- The male end onto which a fire hose with a Machino 65 female coupling is pushed.
- Datum: the mouth of the barrel that holds it; the hose is on the plus side.
- Barrel: M64 × 2 female thread, with an O-ring 56 × 3 on a floor 16.4 mm deep.
- Hose profile: nose 68.7 mm across and 15 mm long, behind it a neck of 64 mm for the pawls.
- A release ring with a 64.3 mm bore, 27 mm long, slides 12 mm along the neck. It can't pass the nose.
- Water: 20 L/s at up to 16 bar.
- Hose pull: 860 N when the hose snags, also sideways at the tip.
- Dragged over rubble; 200 a year.

The neck must hold the ring and its stroke, 27 + 12 = 39 mm, so with the 15 mm nose the spigot stands 54 mm out of its barrel. The nose overhangs the neck by 2.35 mm, and the hose's pawls catch behind it.

The ring can only go on from the threaded end. That works because the M64 thread is no larger than the neck. The threaded end is 14 mm long with its relief, and its end face presses the O-ring in the barrel.

The bore is 54 mm, opening to 58 at the mouth. The thinnest wall is 3.5 mm, at the thread's relief. There, 16 bar on the nose and the hose's pull make 6.8 kN on 632 mm², or 11 MPa, and a sideways pull adds about 6. So 6061-T6 has ample strength.

It is turned from tube, which wastes little, then tumbled and anodised against wear and corrosion.

CAD program (CadQuery, mm):

```python
"""Coupling spigot."""

import cadquery as cq

HOSE_THREAD = 64
STUB_L = 14
SPIGOT_L = 54
SPIGOT_NOSE = 68.7


def hose_stub(z, way=1):
    """Male M64 x 2 from a shoulder at z, with its relief; the points run from the shoulder to the tip."""
    r = HOSE_THREAD / 2
    return [
        (r - 1.5, z),
        (r - 1.5, z + way * 3.5),
        (r - 1, z + way * 3.5),
        (r, z + way * 4.5),
        (r, z + way * (STUB_L - 1.3)),
        (r - 1.3, z + way * STUB_L),
    ]


def make_coupling_spigot():
    r, nose = HOSE_THREAD / 2, SPIGOT_L - 15
    profile = [
        (27, -STUB_L),
        *hose_stub(0, -1)[::-1],
        (r, 0),
        (r, nose),
        (SPIGOT_NOSE / 2, nose),
        (SPIGOT_NOSE / 2, SPIGOT_L),
        (29, SPIGOT_L),
        (27, SPIGOT_L - 12),
    ]
    return (
        cq.Workplane("XZ")
        .polyline(profile)
        .close()
        .revolve(360, (0, 0, 0), (0, 1, 0))
        .faces(">Z")
        .edges(cq.selectors.RadiusNthSelector(-1))
        .fillet(2)
    )


result = make_coupling_spigot()
```
